This piece keeps dust and dripped ink off the screw and rails of a linear stage, while the stage's table travels round it. It rests on two lands at the same height with 415 mm between them, one 15 mm deep, up to a window that must stay open, and one 8. Each land has two M3 threads 12 mm either side of the centreline, and the two rows are 423 mm apart, 4.5 mm in from the inner edge of the deeper land and 3.5 mm in from that of the other. The table's sides pass 32 mm from the centreline, its bridge runs 5 mm below the lands, and what it carries passes 6 mm above them. Someone may lean a finger on the middle with 10 N. Yearly need: 50.

The cover has to span the whole stage and bend less than the 5 mm down to the moving bridge. A strip of 6061, 62 mm wide and 3 mm thick, leaves 1 mm to the table's sides and 3 mm to the load above. With 10 N at mid-span it gives about 1.7 mm: F L³ / 48 E I over 423 mm.

It is 432 mm long, so it covers the 8 mm land to its end and 9 mm of the deeper one, and stops 6 mm short of the window. The four M3 screws are countersunk, because the load passes close over them. Two grooves, 5 mm wide and 0.4 deep, run the full length over the screw lines. For these the strip is milled, from flat bar stuck down on a plate so that clamps don't bow it.

The model, in build123d:

```python
"""XY cover."""

from types import SimpleNamespace as Sizes
from build123d import *

CLEARANCE = {2: 2.4, 2.5: 2.9, 3: 3.4, 4: 4.5, 5: 5.5, 6: 6.6}
SUNK_HEAD = 2.24  # ISO 10642, times the thread
NEMA23 = Sizes(side=56.4, length=41, front=8, rear=14, bolts=47.14, hole=5.1, pilot=38.1, boss=1.6, shaft=6.35, reach=21, notch=4.6)
FIXED_BEARING = Sizes(bore=8, outside=19, width=6, ring=11.5)
XY = Sizes(name="XY", length=415, start=10, width=60, wall=23, inside=55, floor=6, axis=24, rails=(-17, 17), rail_length=403, rail_screw=8,
           housing=57, top=43, seat=43, bearing_wall=15, motor_wall=9, window=42, side_window=(8, 35), corner=4.2, pilot=34,
           housing_holes=[(-23, 17), (23, 17)], housing_screw=(4, 20), key_hole=8, dowels=[(-17, 3), (17, 3)],
           end_holes=[(-25, 3), (0, 7), (25, 3)], bumper=8, bumpers=[(-22, 31), (22, 31)], sensor_side=-1, sensor_lift=0,
           plate_holes=[(-23, 31), (23, 31), (-15, 5), (15, 5)], plate_t=10, plate_bore=26, plate_screw=12,
           cover_w=62, cover_t=3, cover_holes=12, cover_screw=8, motor=NEMA23, cap=26,
           bearing=FIXED_BEARING, retainer=33, retainer_bore=16, retainer_circle=26, retainer_angles=(0, 90, 180, 270),
           screw=10, lead=2, lock_pitch=1, lock_nut=(13, 6), journal=22, drive=6, drive_end=13, coupling=(20, 30),
           nut=18, nut_body=19, flange=(35, 22, 5), nut_circle=27, nut_screw=("Button", 4, 10),
           core=54, bridge=(24, 38), wings=(32, 43), table_top=49, block_seat=33.5, block_screw=20,
           thrust={"rated": 400, "peak": 700, "speed": 40})
COVER_LAP, END_PLATE_T, GROOVE_W, GROOVE_D = 9, 8, 5, 0.4
Z = Vector(0, 0, 1)
HIGH = (Align.CENTER, Align.CENTER, Align.MAX)
CUT = Mode.SUBTRACT


def entering(point, way):
    """The place of a hole's mouth or a screw's head: its -z points along way."""
    return Plane(Vector(point), z_dir=-Vector(way)).location


def slab(xs, ys, zs, mode=Mode.ADD):
    """A box between two values on each axis."""
    with Locations((min(xs), min(ys), min(zs))):
        Box(*(abs(b - a) for a, b in (xs, ys, zs)), align=Align.MIN, mode=mode)


def across(width):
    return -width / 2, width / 2


def rod(points, way, d, length, mode=Mode.ADD):
    with Locations(*[entering(p, way) for p in points]):
        Cylinder(d / 2, length, align=HIGH, mode=mode)


def drill(points, way, d, depth):
    rod(points, way, d, depth, CUT)


def cone(points, way, d, depth):
    """A countersink of 90 degrees."""
    with Locations(*[entering(p, way) for p in points]):
        Cone(d / 2 - depth, d / 2, depth, align=HIGH, mode=CUT)


def countersink(points, way, m, depth):
    drill(points, way, CLEARANCE[m], depth)
    cone(points, way, SUNK_HEAD * m, (SUNK_HEAD - 1) * m / 2)


def at_z(z, spots):
    return [(x, y, z) for x, y in spots]


def cover_holes(s, x):
    return [(x, -s.cover_holes), (x, s.cover_holes)]


def cover_screws(s):
    return cover_holes(s, -COVER_LAP / 2) + cover_holes(s, s.length + END_PLATE_T - COVER_LAP / 2)


s = XY

length = (-COVER_LAP, s.length + END_PLATE_T)
with BuildPart() as strip:
    slab(length, across(s.cover_w), (0, s.cover_t))
    if s is XY:
        for y in across(2 * s.cover_holes):
            slab(length, (y - GROOVE_W / 2, y + GROOVE_W / 2), (s.cover_t - GROOVE_D, s.cover_t), CUT)
    countersink(at_z(s.cover_t, cover_screws(s)), -Z, 3, s.cover_t)

result = strip.part
```
